- Chassis inside a 78 mm ball head. Datum: ball centre; x right, y up the face, z out of it.
- Front shell: bosses end at z 5.4; 2 mm screws, radius 32.2, 20/160/226/314°; 2 mm pins, radius 32.5, 0/174°.
- Neck, a yoke: pivots along x; its faces at x ±16.85; 4 mm bushes with 0.8 flanges.
- Nod: -5 to 15°, from a face that leans back 25°. The frame stops the yoke at both ends: at 17° its beaks, x ±11 to ±16.85, 2.4 thick, reaching 5.3 from the axis; at -6.5° its upright arms, x ±11 to ±13.9, 6.4 wide at the pivot and 10 at 21.4 below it.
- Motor: face at x 18.5, 4.28 mm recesses at (y, z) (-3.7, -21.7) and (21.7, -10.2).
- Cell: 37 × 25.5 × 9 mm, behind, centre (-1.1, 17.3).
- Plugs, 1 mm pitch, reach back to z 2.7: 12-way (0, -9.5), 9-way (-23.4, 8.1), 4-way (-23.6, -3), 2-way (23.6, -1), 5-way (-19.6, -13) and 6-way (19.6, -13.5) for the microphones, whose leads come through from the front; antenna (6, -2).
- Harness, 2.5 mm, held near (-2, -4).
- Rear cap: loops at radius 35.2, 72/108/237/303°.
- Each pivot, briefly: 50 N from above, 120 N when pushed against the nod's stop. Two mould slides at most.
- In a car, -20 to 60 °C.
- 30,000 a year.

Everything in the head meets here, so the frame is a round plate, 1.6 mm thick, with two cheeks down to the pivots. Each plug gets its own window, which lets it be reached from behind.

The cheeks are 2.3 mm thick at the pivots. The right one runs on, 1.6 mm thick, behind the motor, whose lugs sit on two spigots 0.6 mm high; these set the gear centres. The left one ends below the cell. The bush seats are moulded undersize and reamed in line to 4.0 mm.

Two slides form the outsides of the cheeks. The left one also reaches across behind its own cheek and forms the motor's seat, as its spigots would trap a seat core drawn backwards. The core between the cheeks ends before the seat, which is sunk so that this core passes the spigots. Barbs on the rim take the cap's loops: the upper two hook, and the lower two slope so that the cap can be prised off. A closed eye on the back holds the harness by a tie.

PC-ABS keeps a thin plate with many windows flat. It costs strength: I estimate 44 MPa at the upper corner of the left cheek under 120 N, below yield at room temperature but too much for a lasting load. At 60 °C PC-ABS yields at some 40 MPa, so in a hot car the part misses the 120 N. It must be moulded in plain PC, which still holds some 50 MPa there, and shrinks and stays flat much the same. That needs a test, at 60 °C too.

The part in build123d (millimetres):

```python
"""Head frame."""

from functools import cache
from math import atan, cos, degrees, radians, sin, tan
from build123d import *

DRAFT, CORE_DRAFT = 1, 0.6
BIG_SCREW, BIG_PILOT, BIG_CLEAR, BIG_BOSS = (2, 8), 1.6, 2.3, 4.2
BALL_R = 39
BALL_Z = 49.5
LEAN = 25
NOD_RANGE = (-5, 15)
MODULE = 0.5
PINION_TEETH = 15
SECTOR_TEETH = 60
MESH_PLAY = 0.1
NOD_CENTRES = MODULE * (PINION_TEETH + SECTOR_TEETH) / 2 + MESH_PLAY
GEARBOX_T = 3
LUGS = ((-6.5, 2.7), (19.5, -7.5))
LUG_D = 5.8
SPIGOT_H = 0.6
BEARING_W = 4
BEARING_SPAN = 6.2
WAVE_FITTED_H = 0.7
HUB_TOP_Z = 13
BEARING_Z = HUB_TOP_Z + WAVE_FITTED_H
SHOULDER_Z = BEARING_Z + BEARING_SPAN + BEARING_W
HARNESS_WAYS = 12
SNAP_ANGLES = (72, 108, 237, 303)
SNAP_R = 35.2
BARB_W, UPPER_BARB, LOWER_BARB = 3.4, (0.6, 0.15), (0.5, 0.35)  # how far each reaches into its loop, and how far its back falls
BARBS = {angle: UPPER_BARB if angle < 180 else LOWER_BARB for angle in SNAP_ANGLES}
FRAME_R, FRAME_Z, FRAME_T, FRAME_SCREW_R, FRAME_SCREW_ANGLES = 35, 3.8, 1.6, 32.2, (20, 160, 226, 314)
FRAME_TOP = FRAME_Z + FRAME_T
FRAME_PIN_R, FRAME_PIN_ANGLES, FRAME_PIN_D = 32.5, (0, 174), 2
CHEEK_X, CHEEK_T, PIVOT_BOSS_D, PIVOT_END_X = 17.8, 2.3, 6.8, 21.3
BUSH_D = 4
ARM_X = 13.9
ARM_T = 2.7
ARM_FOOT_W = 10
ARM_EYE_D = 6.4
CROSSBAR_Z, CROSSBAR_T = SHOULDER_Z + 0.7, 3.5
BEAK_W = 2.4
BEAK_WINDOW = (6.6, 4.9)
NOD_STOP_Y, NOD_STOP_SIZE = -14.5, (2, 6)
NOD_STOPS = (NOD_RANGE[0] - 1.5, NOD_RANGE[1] + 2)
TIE_AT = (-2, -4.2, -3.6)
TIE_W = 1.8
TIE_LEG = (2.5, 1.8)
TIE_EYE_W = 2.2
TIE_DRAFT = 3
NOD_MOTOR_ANGLE, NOD_MOTOR_SKEW, MOTOR_SEAT_Z = 8, 85, -6.5
MOTOR_SEAT_X = CHEEK_X + SPIGOT_H + 0.1  # the seat is sunk, so that the core passes its spigots
CELL_SIZE = (37, 25.5, 9)
CELL_AT = (-1.1, 17.3)
CELL_RIB_H = 3.6
MIC_LEAD_ROOM, JACK_WINDOW, JACK_WINDOW_AT = 3.2, (8.8, 7.6, 1.5), (5.2, -1.6)
WEB_RIB, WEB_RIB_AT, CROSS_RIB_Y = (4.4, 0.95), (1.3, 4.3), -12.4  # the web's rib stands on both sides of the plate, clear of the left bush's seat and of its reamer
MAIN_SOCKETS = {  # x, y, turn and ways of the upright JST SH sockets, seen from behind, so that x is the head's -x
    "neck": (0, -9.5, 0, HARNESS_WAYS), "cell": (23.4, 8.1, 90, 9), "motor": (23.6, -3, 90, 4), "speaker": (-23.6, -1, 270, 2),
    "left microphone": (19.6, -13, 90, 5), "right microphone": (-19.6, -13.5, 270, 6)}  # a sixth, empty way keys the right lead
UP = (Align.CENTER, Align.CENTER, Align.MIN)
DOWN = (Align.CENTER, Align.CENTER, Align.MAX)
SIDES = (Rot(0, 90, 0), Rot(0, -90, 0))


def polar(r, angle):
    return (r * cos(radians(angle)), r * sin(radians(angle)))


def ring_of(r, angles):
    return [polar(r, a) for a in angles]


NOD_MOTOR = Rot(NOD_MOTOR_ANGLE, 0, 0) * Plane((MOTOR_SEAT_X - GEARBOX_T, 0, -NOD_CENTRES), (0, 0, -1), (-1, 0, 0)).location * Rot(0, 0, -NOD_MOTOR_SKEW)
NOD_LUGS = [tuple((NOD_MOTOR * Pos(*lug)).position)[1:] for lug in LUGS]
NOD_BOSS_X = MOTOR_SEAT_X - GEARBOX_T + BIG_SCREW[1]
TIE_EYE, TIE_EYE_Z = (TIE_AT[0] - (TIE_LEG[0] + TIE_EYE_W) / 2, TIE_AT[1]), TIE_AT[2] - TIE_W / 2 - 0.1


def post(d, tip, root, draft=DRAFT, mode=Mode.ADD):
    """A drafted round post, d across at its tip."""
    radii = (d / 2, d / 2 + abs(root - tip) * tan(radians(draft)))
    with Locations((0, 0, min(tip, root))):
        Cone(*(radii if tip < root else radii[::-1]), abs(root - tip), align=UP, mode=mode)


def rib(length, thick, tip, root, draft=DRAFT, mode=Mode.ADD):
    """A drafted rib, length by thick at its tip."""
    grow = 2 * abs(root - tip) * tan(radians(draft))
    foot = Face.make_rect(length + grow, thick + grow, Plane((0, 0, root), (1, 0, 0), (0, 0, tip - root)))
    add(Solid.extrude_taper(foot, (0, 0, tip - root), draft), mode=mode)


def disc(d, z0, z1, mode=Mode.ADD):
    with Locations((0, 0, min(z0, z1))):
        Cylinder(d / 2, abs(z1 - z0), align=UP, mode=mode)


def bore(d, z0, z1):
    disc(d, z0, z1, Mode.SUBTRACT)


def pilot(d, mouth, floor):
    """A cored hole for a thread-forming screw, d across at half its depth."""
    post(d - abs(floor - mouth) * tan(radians(CORE_DRAFT)), floor, mouth, CORE_DRAFT, Mode.SUBTRACT)


def spun(points, arc=360, start=0):
    """The solid that an outline of (radius, z) points sweeps about z."""
    outline = Face(Wire.make_polygon([(*polar(r, start), z) for r, z in points]))
    return Solid.revolve(outline, arc, Axis.Z)


def motor_boss(tip, root):
    """A screw boss whose chamfered tip locates a motor's lug; its root lies above its tip."""
    r = BIG_BOSS / 2
    add(spun([(0, tip), (r - 0.25, tip), (r, tip + 0.25), (r + (root - tip) * tan(radians(CORE_DRAFT)), root), (0, root)]))


def cheek_outline(motor):
    """A cheek seen from the right: the right one lies behind the motor, the left one ends below the cell."""
    with BuildSketch() as outline:
        eye = PIVOT_BOSS_D / 2 + 1
        if motor:
            (y0, z0), (y1, z1) = NOD_LUGS
            rim = LUG_D / 2 + 0.8
            Polygon((y0 - rim - 0.6, FRAME_Z), (y0 - rim, z0 - rim), (y1 - 2 * rim, z0 - rim), (y1 + rim, z1 - rim), (y1 + rim + 0.6, FRAME_Z), align=None)
        else:
            Polygon((-eye - 3, FRAME_Z), (-eye, -eye), (eye - 0.5, -eye), (eye - 0.3, FRAME_Z), align=None)
        fillet([v for v in outline.vertices() if v.Y < 0], 3)
    return outline.sketch


@cache
def make_head_frame(bush_seat=BUSH_D):
    """Moulded with smaller seats for the bushes, which are reamed in line."""
    with BuildPart() as frame:
        with BuildSketch(Plane.XY.offset(FRAME_Z)):
            Circle(FRAME_R)
            # windows for the plugs, the microphones' leads, the antenna's plug and the yoke's beaks
            for name, (x, y, turn, ways) in MAIN_SOCKETS.items():
                lead_room = MIC_LEAD_ROOM * name.endswith("microphone")
                with Locations(Pos(-x, y) * Rot(0, 0, -turn) * Pos(0, 0.45 - lead_room / 2)):
                    RectangleRounded(ways + 3.4, 4.4 + lead_room, 1, mode=Mode.SUBTRACT)
            with Locations(JACK_WINDOW_AT):
                RectangleRounded(*JACK_WINDOW, mode=Mode.SUBTRACT)
            with Locations(*[(side * (CHEEK_X - 0.5 - BEAK_WINDOW[0] / 2), -BEAK_W / 2) for side in (-1, 1)]):
                Rectangle(*BEAK_WINDOW, align=(Align.CENTER, Align.MIN), mode=Mode.SUBTRACT)
            with Locations(*ring_of(FRAME_SCREW_R, FRAME_SCREW_ANGLES)):
                Circle(BIG_CLEAR / 2, mode=Mode.SUBTRACT)
            with Locations(*ring_of(FRAME_PIN_R, FRAME_PIN_ANGLES)):
                Circle(FRAME_PIN_D / 2 + 0.1, mode=Mode.SUBTRACT)
        extrude(amount=FRAME_T)
        # barbs for the rear cap's loops: the upper ones hook; the lower ones slope, draw the cap tight, and let it be prised off from the neck
        for angle, (reach, drop) in BARBS.items():
            with BuildSketch(Plane.XZ.rotated((0, 0, angle))):
                Polygon((FRAME_R - 0.3, FRAME_Z), (FRAME_R, FRAME_Z), (SNAP_R + reach, FRAME_TOP - drop - 0.2), (SNAP_R + reach, FRAME_TOP - drop),
                        (FRAME_R, FRAME_TOP), (FRAME_R - 0.3, FRAME_TOP), align=None)
            extrude(amount=BARB_W / 2, both=True)
        # cheeks, drafted down to the motor's seat, with the bosses for the bushes and the nod motor
        for side in (-1, 1):
            extrude(Plane.YZ.offset(side * CHEEK_X) * cheek_outline(side > 0), CHEEK_T, (side, 0, 0))
            with Locations(Rot(0, side * 90, 0)):
                post(PIVOT_BOSS_D, PIVOT_END_X, CHEEK_X + CHEEK_T)
                bore(bush_seat, CHEEK_X, PIVOT_END_X)
        rib(2 * CHEEK_X, 2 * BALL_R, FRAME_Z, MOTOR_SEAT_Z, CORE_DRAFT, Mode.SUBTRACT)
        with Locations((0, 0, MOTOR_SEAT_Z)):
            Box(2 * MOTOR_SEAT_X, 2 * BALL_R, BALL_R, align=DOWN, mode=Mode.SUBTRACT)
        with Locations(*[Pos(0, y, z) * Rot(0, 90, 0) for y, z in NOD_LUGS]):
            motor_boss(MOTOR_SEAT_X - SPIGOT_H, MOTOR_SEAT_X)
            post(BIG_BOSS, NOD_BOSS_X, CHEEK_X + CHEEK_T)
            pilot(BIG_PILOT, NOD_BOSS_X, MOTOR_SEAT_X - SPIGOT_H)
        # ribs stiffen the plate below the harness's window, and between the two plug windows beside the left cheek
        with Locations((0, CROSS_RIB_Y)):
            rib(2 * ARM_X - ARM_T, 1.1, FRAME_Z - CELL_RIB_H, FRAME_Z)
        with Locations(Pos(0, *WEB_RIB_AT) * SIDES[1]):
            rib(*WEB_RIB, FRAME_PIN_R - 1.5, CHEEK_X + 1, 0.5)
        # ribs of the cell's bay
        with Locations(*[(0, CELL_AT[1] + side * (CELL_SIZE[1] / 2 + 0.9)) for side in (-1, 1)]):
            rib(14, 1.1, FRAME_Z - CELL_RIB_H, FRAME_Z)
        # a closed eye: the harness is tied to its right leg
        with Locations(TIE_EYE):
            rib(TIE_EYE_W + 2 * TIE_LEG[0], TIE_LEG[1], TIE_EYE_Z - FRAME_T, FRAME_Z, TIE_DRAFT)
            rib(TIE_EYE_W, TIE_LEG[1] + 0.4, TIE_EYE_Z, FRAME_TOP, TIE_DRAFT, Mode.SUBTRACT)
        # just past the bottom of the nod, two ribs meet the yoke's arms
        with BuildPart():
            with Locations(*[(side * (ARM_X - ARM_T / 2), NOD_STOP_Y) for side in (-1, 1)]):
                rib(*NOD_STOP_SIZE, -5, FRAME_Z)
            arm_slope = degrees(atan((ARM_FOOT_W - ARM_EYE_D) / 2 / (BALL_Z - CROSSBAR_Z - CROSSBAR_T)))
            split(bisect_by=Plane(Rot(LEAN + NOD_STOPS[0] - arm_slope, 0, 0)).offset(ARM_EYE_D / 2))
    return frame.part


result = make_head_frame()
```
